- Closes the hole through which cables are drawn round a corner inside a screen's support link.
- The hole is 13 mm in diameter, in a metal wall about 6 mm thick.
- Cables lie right behind the wall and must not be pinched.
- Outside, the hole is in the middle of a flat, rounded end 44 mm wide.
- It has to stay in by itself, yet come out for service without harm to the painted link.
- Wiped daily with disinfectant. 60 a year.

A push-in plug needs no screw and leaves only one notch to clean. Acetal suits it: it is springy enough for a press fit and too soft to scratch the paint.

The spigot is a thin sleeve. It grips with a band 2 mm long and 13.09 mm in diameter, 0.09 mm over the hole, with a slight taper at its tip to start it; between band and head it is 12.8 mm and clear of the hole. It is 6 mm long, so it ends about level with the wall's inner face and stays off the cables.

The head is 36 mm wide and 2 mm thick with a bevelled rim. It covers the hole amply and stays 4 mm inside the link's edge. All but a notch under the rim is round, so it is turned from black rod, with one cut on the mill, and needs no paint.

A solid spigot that grips over its whole length would not come out without harm to the link. It would press on the hole with about 30 MPa when new (2800 MPa x 0.09 / 13 / 0.65), which over 225 mm² and at a friction of 0.2 takes some 1300 N to pull. So the spigot is bored out to 11 mm in diameter, 6 mm deep from its tip. A sleeve that thin presses with 3.4 MPa (2800 MPa x 0.09 / 13 / 5.7), which over the band's 82 mm² makes 56 N; the wall beside the band stiffens it and about doubles that, to some 110 N. The cap weighs 3 g, so it stays in by itself even when the acetal has relaxed.

A head that lies flat on the paint all round would give nothing to lift it by. One notch in its underside at the rim, 10 mm wide, 2 mm deep and 0.7 mm high, lets a nylon wedge in. The wedge lifts at the rim and so needs only about half the pull, which the head bears with some flex. The notch is the one spot that the daily wipe must be worked into; a bevel under the rim would make that the whole way round.

CAD program (CadQuery, mm):

```python
"""Link cap."""

import cadquery as cq

PLASTIC_PRESS = 0.09  # interference of a plastic spigot in metal
PLUG_HOLE = 13
LINK_CAP_D = 36
SPIGOT_BORE = 11  # leaves a thin sleeve that gives, so that the cap can be pulled out
SPIGOT_NECK = 12.8  # clear of the hole between the head and the band that grips
NOTCH = (10, 2, 0.7)  # width, depth and height under the rim, for a nylon wedge


def turned(profile):
    """Revolves a closed profile of (diameter, z) points about the Z axis."""
    return (
        cq.Workplane("XZ")
        .polyline([(d / 2, z) for d, z in profile])
        .close()
        .revolve(360, (0, 0), (0, 1))
    )


d = LINK_CAP_D

cap = turned([(0, 0), (SPIGOT_BORE, 0), (SPIGOT_BORE, -6), (PLUG_HOLE - 1, -6),
              (PLUG_HOLE + PLASTIC_PRESS, -5.5), (PLUG_HOLE + PLASTIC_PRESS, -3.5),
              (SPIGOT_NECK, -3), (SPIGOT_NECK, 0), (d, 0), (d, 1), (d - 2, 2), (0, 2)])

# half of this box lies outside the rim, and half below the head
notch = cq.Workplane("XY").box(2 * NOTCH[1], NOTCH[0], 2 * NOTCH[2]).translate((-d / 2, 0, 0))

result = cap.cut(notch)
```
